Three servomotors stand on the back of a robot's forearm, and your part carries them and closes the oil-filled gear room. 400 a year.

Origin: the axis of the central shafts; y across, z up.

- Motors at (64.65, −84), (−64.65, −84) and (0, 84). Each weighs 10 kg, is 126 mm square and 238 mm long, and gives 22 N m. Spigot 110 × 6 mm with an O-ring; four M8 screws on a 145 mm circle. Pinions up to 76 mm in diameter pass through.
- The inner shaft ends at the origin in a ball bearing, 32 × 10 mm, on the forearm side.
- The forearm's rear face is 270 mm wide and runs from z −168 to 203. It has a seal cord, 10 mm dowels at (±124, 50) and M8 threads at (±121, 0), (±120, 100), (±80, 184) and (±40, −156).

Gear centres must hold. An M12 oil plug goes near the top. The part hangs behind the elbow, so weight is not critical.

Three gear meshes depend on this part, so the motor seats, bearing seat and dowel holes are all milled in one flat plate. Aluminium 6061-T6 of 19.05 mm is cut to the forearm's outline, with 46 mm corners.

The thickness follows from what must fit into it. Each spigot seat is 7 mm deep, with a 1.5 mm step for the O-ring, and leaves 12 mm behind it. The M8 motor threads are 12 mm deep and stay blind, so no oil creeps along them. From the other side the bearing takes 10 mm and a relief for the shaft's end 2 mm, which leaves 7 mm closed.

The pinions pass through 80 mm openings. Between the two lower O-ring steps 14 mm of metal remains.

Two dowels place the plate, and eight M8 screws through 9 mm holes only clamp it. The side toward the forearm is flat round the rim, to press on the seal. The plug sits at (0, 159).

The model, in build123d:

```python
"""Motor plate."""

import math
from dataclasses import dataclass
from build123d import *

UP, DOWN, AHEAD, BACK, FAR, NEAR = (Vector(v) for v in ((0, 0, 1), (0, 0, -1), (1, 0, 0), (-1, 0, 0), (0, 1, 0), (0, -1, 0)))
ZERO, CUT, BOTH = Vector(0, 0, 0), Mode.SUBTRACT, (1, -1)
PITCH = {3: 0.5, 4: 0.7, 5: 0.8, 6: 1, 8: 1.25, 10: 1.5, 12: 1.75, 16: 2, 20: 2.5, 24: 3}
LEAD_IN = 0.5
GLAND = (2.6, 1.5)


@dataclass
class Holes:
    """Like holes, their mouths at points on a face that looks toward way. spot: diameter and height of a counterbore over each mouth. jig: drilled after milling."""
    name: str
    points: list
    way: Vector
    d: float
    depth: float
    kind: str = "drill"
    blind: bool = False
    spot: tuple = None
    fine: float = None
    jig: bool = False


@dataclass
class Pocket:
    """A pocket that opens toward way, the middle of its floor at each point. size: length, width, corner radius. cored: the hole that is there before. groove: only so wide a strip along its outline."""
    name: str
    points: list
    way: Vector
    size: tuple
    height: float
    cored: float = 0
    fit: bool = False
    through: bool = False
    lead_in: bool = True
    groove: float = 0


def tapped(name, points, way, d, depth, blind=True, spot=None, fine=None, jig=False):
    return Holes(name, points, way, d, depth, "tap", blind, spot, fine, jig)


def seat(name, at, way, d, height, cored=0, fit=True, through=False, lead_in=True):
    return Pocket(name, [Vector(at)], way, (d, d, d / 2), height, cored, fit, through, lead_in)


def sealed_seat(name, mouth, way, d, depth, cored=0):
    """A pilot bore, with a step at its mouth for an O-ring."""
    mouth = Vector(mouth)
    return [seat("O-ring step", mouth - way * GLAND[1], way, d + 2 * GLAND[0], GLAND[1], cored, fit=False), seat(name, mouth - way * depth, way, d, depth - GLAND[1], cored)]


def facing(at, way):
    along = FAR if abs(way.X) > 0.5 else AHEAD
    return Plane(Vector(at), x_dir=along - way * along.dot(way), z_dir=way)


def arc_of(at, way, circle, angles):
    return [facing(at, way).from_local_coords(Vector(circle / 2, 0).rotate(Axis.Z, a)) for a in angles]


def ring(at, way, circle, count):
    return arc_of(at, way, circle, [360 * (k + 0.5) / count for k in range(count)])


def grid(xs, ys, zs):
    xs, ys, zs = (v if isinstance(v, (tuple, list, range)) else (v,) for v in (xs, ys, zs))
    return [Vector(x, y, z) for x in xs for y in ys for z in zs]


def pair(half, middle=0):
    return (middle - half, middle + half)


@dataclass(frozen=True)
class Motor:
    """Servomotor with brake and resolver: flange face at z = 0, shaft along +z."""
    title: str
    side: float
    length: float
    pilot: float
    circle: float
    screw: int
    flange: float
    shaft: float
    shaft_length: float
    kg: float
    rated: float
    peak: float


SMALL = Motor("servomotor 2.8 kW at 4500 rpm, 400 V, 9.2 A at stall, to 7000 rpm, with 24 V brake and resolver", 126, 238, 110, 145, 8, 12, 19, 40, 10, 8, 22)
MOTOR_PILOT = 6


def motor_seat(motor, at, way, hole, wall):
    deep = MOTOR_PILOT + 1
    return [*sealed_seat("motor pilot", at, way, motor.pilot, deep), seat("shaft way", Vector(at) - way * wall, way, hole, wall - deep, fit=False, through=True)]


def motor_screws(motor, at, way, depth=22, blind=True):
    return tapped("motor screws", ring(at, way, motor.circle, 4), way, motor.screw, depth, blind)


FOREARM_X = (-178, 768)
MOTOR_PLATE = 19.05
FOREARM_ROWS = [(-181, -168, 203, -135, 135, 7), (-90, -165, 204, -135, 135, 6), (0, -160, 200, -134, 134, 5), (150, -146, 178, -128, 128, 3.5), (300, -132, 147, -122, 122, 2.6),
                (450, -121, 126, -119, 119, 2.1), (600, -118, 119, -118, 118, 2), (771, -121, 121, -121, 121, 2)]  # x, z from, z to, far side, near side, fullness
GEAR_MODULE = 2
MOTOR_TEETH = {"A4": 30, "A5": 36, "A6": 36}
WHEELS = {"A4": (76, -128, 50), "A5": (70, -150.1, 25), "A6": (48, -172.2, 12)}  # teeth, rear face, shaft
MOTOR_DROP = GEAR_MODULE * (MOTOR_TEETH["A6"] + WHEELS["A6"][0]) / 2
MOTOR_SIDE = math.sqrt((GEAR_MODULE * (MOTOR_TEETH["A4"] + WHEELS["A4"][0]) / 2) ** 2 - MOTOR_DROP ** 2)
MOTOR_X = FOREARM_X[0] - MOTOR_PLATE
WRIST_MOTORS = {"A4": Vector(MOTOR_X, MOTOR_SIDE, -MOTOR_DROP), "A5": Vector(MOTOR_X, -MOTOR_SIDE, -MOTOR_DROP), "A6": Vector(MOTOR_X, 0, MOTOR_DROP)}
PLATE_HOLES = [(y, z) for half, z in ((121, 0), (120, 100), (80, 184), (40, -156)) for y in pair(half)]
PLATE_DOWELS = grid(FOREARM_X[0], pair(124), 50)
MOTOR_PLATE_CUTS = [
    seat("shaft bearing", (FOREARM_X[0] - 10, 0, 0), AHEAD, 32, 10), seat("shaft end", (FOREARM_X[0] - 12, 0, 0), AHEAD, 26, 2, fit=False),
    *[cut for at in WRIST_MOTORS.values() for cut in motor_seat(SMALL, at, BACK, 80, MOTOR_PLATE)],
    Holes("forearm screws", [Vector(MOTOR_X, y, z) for y, z in PLATE_HOLES], BACK, 9, MOTOR_PLATE),
    Holes("dowels", PLATE_DOWELS, AHEAD, 10, 12, "ream", True),
    *(WRIST_MOTOR_SCREWS := {axis: motor_screws(SMALL, at, BACK, 12) for axis, at in WRIST_MOTORS.items()}).values(),
    OIL_PLUG := tapped("oil plug", grid(MOTOR_X, 0, 159), BACK, 12, MOTOR_PLATE, blind=False)]


def outline(points, plane=Plane.XY, radius=0):
    with BuildSketch(plane) as sketch:
        face = Face(Wire.make_polygon(points))
        add(face if face.normal_at().Z > 0 else -face)
        if radius:
            fillet(sketch.vertices(), radius)
    return sketch.sketch


def oblong(xs, ys, plane=Plane.XY, radius=0):
    return outline([(xs[0], ys[0]), (xs[1], ys[0]), (xs[1], ys[1]), (xs[0], ys[1])], plane, radius)


def oval(first, second, plane=Plane.XY):
    """Two circles (x, y, radius) and the tangents between them."""
    a, b = Vector(first[:2]), Vector(second[:2])
    turn = math.degrees(math.acos((first[2] - second[2]) / (b - a).length))
    left, right = ((b - a).normalized().rotate(Axis.Z, s * turn) for s in BOTH)
    with BuildSketch(plane) as sketch:
        with BuildLine():
            Line(a + right * first[2], b + right * second[2])
            ThreePointArc(b + right * second[2], b + (b - a).normalized() * second[2], b + left * second[2])
            Line(b + left * second[2], a + left * first[2])
            ThreePointArc(a + left * first[2], a - (b - a).normalized() * first[2], a + right * first[2])
        make_face()
    return sketch.sketch


def prism(sketch, way, length, taper=0, edge=0):
    """A sketch drawn out along way, with draft and a rounded far edge."""
    with BuildPart() as part:
        face = sketch.face()
        extrude(face if face.normal_at().dot(way) > 0 else -face, length, taper=taper)
        if edge:
            fillet(part.faces().sort_by(Axis(ZERO, way))[-1].edges(), edge)
    return part.part


def block(xs, ys, zs, radius=0, edge=0):
    return prism(oblong(xs, ys, Plane.XY.offset(zs[0]), radius), UP, zs[1] - zs[0], edge=edge)


def turned(profile, at=ZERO, way=UP, radius=0):
    """A profile of (radius, length) revolved about way."""
    plane = facing(at, way)
    with BuildPart() as part:
        with BuildSketch(Plane(plane.origin, x_dir=plane.x_dir, z_dir=-plane.y_dir)) as sketch:
            add(outline(profile))
            if radius:
                fillet([v for v in sketch.vertices() if v.X > 0.01], radius)
        revolve(axis=Axis(plane.origin, way))
    return part.part


def cutters(feature):
    """The metal that one machined feature takes away."""
    if isinstance(feature, Pocket):
        length, width, r = feature.size
        low, high = -0.5 * feature.through, feature.height
        if length == width == 2 * r:
            mouth = [(r, high - LEAD_IN), (r + LEAD_IN, high)] if feature.fit and feature.lead_in else [(r, high)]
            shape = turned([(0, low), (r, low), *mouth, (0, high)])
        elif feature.groove:
            outer, inner = (block(pair(length / 2 - less), pair(width / 2 - less), (low, high), r - less) for less in (0, feature.groove))
            shape = outer - inner
        elif width == 2 * r:
            shape = prism(oval((r - length / 2, 0, r), (length / 2 - r, 0, r)), UP, high)
        else:
            shape = block(pair(length / 2), pair(width / 2), (low, high), r)
    else:
        r, depth = feature.d / 2, feature.depth + (not feature.blind)
        profile = [(0, -depth), (r, -depth)]
        if feature.kind == "tap" and feature.blind:
            pitch = feature.fine or PITCH[feature.d]
            core, floor = r - pitch / 2, -depth - 2 * pitch
            profile = [(0, floor), (core, floor), (core, -depth), (r, -depth)]
        elif feature.kind == "drill" and feature.blind:
            profile[0] = (0, -depth - 0.6 * r)
        top = [(feature.spot[0] / 2, 0), (feature.spot[0] / 2, feature.spot[1]), (0, feature.spot[1])] if feature.spot else [(0, 0)]
        shape = turned([*profile, (r, 0), *top])
    return [facing(p, feature.way) * shape for p in feature.points]


def machine(*features):
    for kind in (Pocket, Holes):
        if tools := [tool for feature in features if isinstance(feature, kind) for tool in cutters(feature)]:
            add(tools, mode=CUT, clean=False)


with BuildPart() as plate:
    extrude(oblong(FOREARM_ROWS[0][3:5], FOREARM_ROWS[0][1:3], Plane.YZ.offset(MOTOR_X), 46), MOTOR_PLATE, dir=AHEAD)
    machine(*MOTOR_PLATE_CUTS)

result = plate.part
```
